- Turns a 5 mm steel rope at either end of a crane arm; 24 a year, and both positions take the same piece.
- Rope centre runs at 40 mm radius.
- Front position: the rope wraps 180° and pulls with 2.1 kN on each side, 4.2 kN together.
- Rear position: the rope comes from a drum 169 mm away. As it winds, it wanders up to 12.4 mm to either side of the groove.
- Bearing: one 6005, 47 mm outside and 12 mm wide, centred on the groove. Its inner ring is clamped between spacers 32 mm across.
- Speed: up to 0.72 m/s of rope.
- Dry, with some dust.

The rear position sets the groove's form. A rope 12.4 mm off line over 169 mm arrives at 4.2°, and would rub on a narrow groove's rim. The flanks therefore open at 45° from a 2.7 mm root radius, which still supports the 5 mm rope.

The front position sets the load. Spread over rope width and pitch diameter, 4.2 kN makes 4,200 / (80 × 5) = 10.5 N/mm², which 6061 aluminium carries.

The wheel is 90 mm across and 14 mm wide. The bearing sits in a 46.98 mm press seat, 12 mm deep, against a 2 mm shoulder. The shoulder's 41 mm bore clears the spacer and touches the outer ring only. About 14 mm of metal remains between seat and groove.

The groove's depth sets the wheel's size. A sheave's groove should be at least 1.5 rope diameters deep, here 7.5 mm, and this one has 45 − 37.3 = 7.7 mm. A wheel 85 mm across would give only 42.5 − 37.3 = 5.2 mm, so the rope would lie about flush with the rim, and could jump off if it fell slack. At 90 mm the wheel still clears the beam that slides beneath it by 2 mm, and the ends of its slot in the arm by 1 mm. At the rim the flanks leave lips of about 1 and 3 mm; even at 4.2° the rope bears lower down.

Seat and groove are turned in one chucking, so the rope runs true to the bearing.

The model, in build123d:

```python
"""Top sheave. It carries both beams' pull twice: 4.2 kN with the arm at 60 degrees."""

import math
from build123d import *

CUT = Mode.SUBTRACT
BEARINGS = {"6003": (17, 35, 10), "6005": (25, 47, 12), "6203": (17, 40, 12), "6804": (20, 32, 7), "6903": (17, 30, 7), "7001": (12, 28, 8), "7904": (20, 37, 9)}
PRESS = 0.02  # of a bearing in a seat that holds it alone, N7
ROPE_D = 5
SHEAVE_R = 40
GROOVE_FLARE = 45


def polar(r, angle, about=(0, 0)):
    return about[0] + r * math.cos(math.radians(angle)), about[1] + r * math.sin(math.radians(angle))


def path(corners, closed=False):
    """Edges through corners (point, radius), with each corner rounded by its radius."""
    spots, count = [], len(corners)
    for k, (p, r) in enumerate(corners):
        if not r or not closed and k in (0, count - 1):
            spots.append((p, None, p))
            continue
        a, b = (corners[k - 1][0] - p).normalized(), (corners[(k + 1) % count][0] - p).normalized()
        half = math.radians(a.get_angle(b)) / 2
        spots.append((p + a * (r / math.tan(half)), p + (a + b).normalized() * (r / math.sin(half) - r), p + b * (r / math.tan(half))))
    edges = []
    for k, (start, middle, end) in enumerate(spots):
        if middle is not None:
            edges.append(Edge.make_three_point_arc(start, middle, end))
        if (closed or k < count - 1) and (spots[(k + 1) % count][0] - end).length > 1e-6:
            edges.append(Edge.make_line(end, spots[(k + 1) % count][0]))
    return Wire(edges)


def polygon(points, radius=0):
    """A face through (u, v) or (u, v, corner radius)."""
    if sum(a[0] * b[1] - a[1] * b[0] for a, b in zip(points, [*points[1:], points[0]])) < 0:
        points = points[::-1]
    return Face(path([(Vector(p[0], p[1]), p[2] if len(p) > 2 else radius) for p in points], closed=True))


def wrap(circles):
    """The face that a taut band round circles (u, v, r), listed anticlockwise, encloses."""
    runs = []
    for (u, v, r), (u2, v2, r2) in zip(circles, [*circles[1:], circles[0]]):
        normal = math.degrees(math.atan2(v2 - v, u2 - u) - math.acos((r - r2) / math.hypot(u2 - u, v2 - v)))
        runs.append((polar(r, normal, (u, v)), polar(r2, normal, (u2, v2)), normal))
    edges = []
    for (u, v, r), before, run in zip(circles, [runs[-1], *runs], runs):
        edges += [Edge.make_three_point_arc(before[1], polar(r, before[2] + (run[2] - before[2]) % 360 / 2, (u, v)), run[0]), Edge.make_line(run[0], run[1])]
    return Face(Wire(edges))


def half_section(start, outside, inside=(), edge=0.5):
    """The half section of a turned piece, to revolve about z. From z = start, outside and inside are steps
    (diameter, z of its end) or cones (diameter, next diameter, z of its end). Outer corners are chamfered by edge."""
    def run(steps):
        z, points = start, []
        for step in steps:
            points += [(step[0] / 2, z), (step[-2] / 2, step[-1])]
            z = step[-1]
        return points
    raw = run(outside) + run(inside or [(0, outside[-1][-1])])[::-1]
    raw = [Vector(*p) for p, q in zip(raw, [raw[-1], *raw]) if p != q]
    points = []
    for before, p, after in zip([raw[-1], *raw], raw, [*raw[1:], raw[0]]):
        a, b = before - p, after - p
        square = abs(a.normalized().dot(b.normalized())) < 1e-6
        if edge and p.X > 0 and square and b.cross(a).Z > 0 and min(a.length, b.length) > 2.4 * edge:
            points += [p + a.normalized() * edge, p + b.normalized() * edge]
        elif abs(a.normalized().cross(b.normalized()).Z) > 1e-9:
            points.append(p)
    return Plane.XZ * polygon([(p.X, p.Y) for p in points])


z = (-8, 6)
bearing = "6005"
shoulder_d = 41
flare = GROOVE_FLARE

_, seat_d, seat = BEARINGS[bearing]
groove_r = ROPE_D / 2 + 0.2
rim_d = 2 * (SHEAVE_R + ROPE_D)  # the groove is over 1.5 rope diameters deep, and keeps a slack rope in
with BuildPart() as wheel:
    revolve(half_section(z[0], [(rim_d, z[1])], [(shoulder_d, -seat / 2), (seat_d - PRESS, z[1])], edge=0.3), Axis.Z)
    with BuildSketch(Plane.XZ), Locations((SHEAVE_R + 5, 0)):
        add(wrap([(-5, 0, groove_r), (5, 0, groove_r + 10 * math.sin(math.radians(flare / 2)))]))
    revolve(axis=Axis.Z, mode=CUT)

result = wheel.part
```
